- Job: a fork tine that slides under brush and carries it on a loader grapple. Material should slide in easily and catch on its way out.
- Datum, side view: z up from the floor, y positive to the rear.
- Lower back tube, welded on: 100 mm square, 12 mm corners, centre y -63, z 106, its top leaning 18° forward. The loader's plate lies against its rear face, so nothing may pass that plane.
- Front tube: 50.8 mm round, centre y -660, z 70. It is threaded through a row of these tines and welded.
- Gussets, 10 mm thick, are welded to both sides. They run 150 mm forward from the front tube, rising 26°.
- Clamp points close in the gaps between tines, at about y -838, z 174.
- Load: 10 kN downward at y -823, on this tine alone.
- Wet, abrasive soil; the underside slides on the ground.
- 4,000 a year.

The load bends the tine hardest just ahead of the back tube, 707 mm behind the point where it acts. In 12 mm S355 plate, 108 mm deep, that is 7.07 kNm / 23,300 mm³ = 303 MPa against a yield of 355, with no help counted from the front tube.

The outline is flat, so it is laser-cut in one pass and painted with the frame. The rear end is notched round the square tube and runs under it, stopping 20 mm short of the loader's plane, so the weld follows two faces. The front hole is 51.6 mm and sits 0.4 mm high. The tube rests on its bottom and still threads through a row of tines.

The underside is flat, then rises to the tip through a 100 mm radius. The tip is blunted to 10 mm radius. Four low barbs step down towards the rear: a log slides in over them and meets the steps on its way out. Their roots have 16 mm radii, because the top edge is in tension when the tip carries a load.

CAD program (CadQuery, mm):

```python
"""Tine."""

import math

import cadquery as cq

CUT_PLAY = 0.4
TINE_T = 12
LEAN, BACK_Z = 18, 74
TUBE = 100
TUBE_R = 12
TIP, TIP_R, TINE_H = (-853, 160), 10, 108
BELLY_Y, BELLY_R = -635, 100
HEEL_Y, HEEL_LAP = -60, 80  # under the lower tube
BARBS, BARB_PITCH, BARB_FALL, BARB_H, BARB_RAKE, BARB_R = 4, 60, 14, 10, 6, 16
LAND = 10
FRONT_TUBE, PIPE_D = (-660, 70), 50.8


def back(behind, up):
    """A side-view point, measured from the foot of the leaning mounting face."""
    lean = math.radians(LEAN)
    return (
        behind * math.cos(lean) - up * math.sin(lean),
        BACK_Z + behind * math.sin(lean) + up * math.cos(lean),
    )


def corner_edge(body, point):
    """The edge across the tine at a side-view point."""
    return body.edges(cq.selectors.NearestToPointSelector((0, *point))).val()


def tine_blank():
    """Heel, belly, tip and barbs, ending inside the lower tube."""
    peaks = [(TIP[0] + (k + 1) * BARB_PITCH, TIP[1] - k * BARB_FALL) for k in range(BARBS)]
    roots = [(y + BARB_RAKE, z - BARB_H) for y, z in peaks]
    barbs = [corner for pair in zip(peaks, roots) for corner in pair]
    heel = [(HEEL_Y, TINE_H), back(HEEL_LAP - TUBE, 0), back(HEEL_LAP - TUBE, -LAND), (HEEL_Y, 0)]
    blank = (
        cq.Workplane("YZ")
        .polyline([*heel, (BELLY_Y, 0), TIP, *barbs])
        .close()
        .extrude(TINE_T / 2, both=True)
    )
    blank = blank.newObject([corner_edge(blank, (BELLY_Y, 0))]).fillet(BELLY_R)
    blank = blank.newObject([corner_edge(blank, TIP)]).fillet(TIP_R)
    return blank.newObject([corner_edge(blank, root) for root in roots]).fillet(BARB_R)


lower_tube = (
    cq.Workplane("YZ", origin=(0, *back(-TUBE / 2, TUBE / 2)))
    .transformed(rotate=(0, 0, LEAN))
    .rect(TUBE, TUBE)
    .extrude(TINE_T, both=True)
    .edges("|X")
    .fillet(TUBE_R)
)
front_tube = (
    cq.Workplane("YZ", origin=(0, FRONT_TUBE[0], FRONT_TUBE[1] + CUT_PLAY))
    .circle(PIPE_D / 2 + CUT_PLAY)
    .extrude(TINE_T, both=True)
)

result = tine_blank().cut(lower_tube).cut(front_tube)
```
